A chair stands still inside a turning cage, on a single post that comes up through the cage's bearing. Design the post's shaft. Heights are from the top of the base plate.

- It reaches from 10 mm to 575 mm. A foot flange and a cap are made to suit it and are joined to its ends.
- Between 180 and 365 mm it passes a bore of 82 mm that turns round it and must never touch it.
- Two cables of 4 mm run down inside.
- Loads: 1,200 N straight down from the listener, on the seat or on a footboard that reaches 440 mm in front of the post's axis; 400 N backwards on the backrest, up to 1,683 mm high.
- The chair should feel firm.

One a year, in a dry room.

The bore limits the diameter, and bending needs as much of it as possible. The standard 76.1 mm tube leaves 2.9 mm all round.

The backrest load gives 400 N × 1.673 m = 669 N m at the tube's lower end. A 5 mm wall has a section modulus of 18,600 mm³, so the stress is 36 MPa; the listener's weight adds about 1 MPa. On the footboard's front edge that weight bends the tube forwards with 1,200 N × 0.44 m = 528 N m, or 28 MPa, which is less.

Stiffness decides the material. In steel, even with the full moment along its whole length, the tube moves only about 0.3 mm at the top of the bore, well inside the gap. Aluminium would move three times as much. S235 also welds easily to the flange and the cap.

The 66.1 mm bore has ample room for the cables. The tube is cut square to 565 mm and plated after welding.

The model, in FreeCAD:

```python
"""Post tube. z = 0 is its lower end, 10 mm above the base plate's top; POST_Z and POST_TOP count from the plate's underside."""

import FreeCAD as App
import Part
from FreeCAD import Vector

BASE_T = 20
POST_D = 76.1
POST_WALL = 5
POST_FLANGE_T = 15
POST_SOCKET = 5
POST_Z = BASE_T + POST_FLANGE_T - POST_SOCKET
POST_TOP = 595
POST_BORE = POST_D - 2 * POST_WALL
outside = POST_D
bore = POST_BORE
height = POST_TOP - POST_Z

ring = Part.makeCylinder(outside / 2, height).cut(Part.makeCylinder(bore / 2, height))

result = ring
Part.show(result)
```
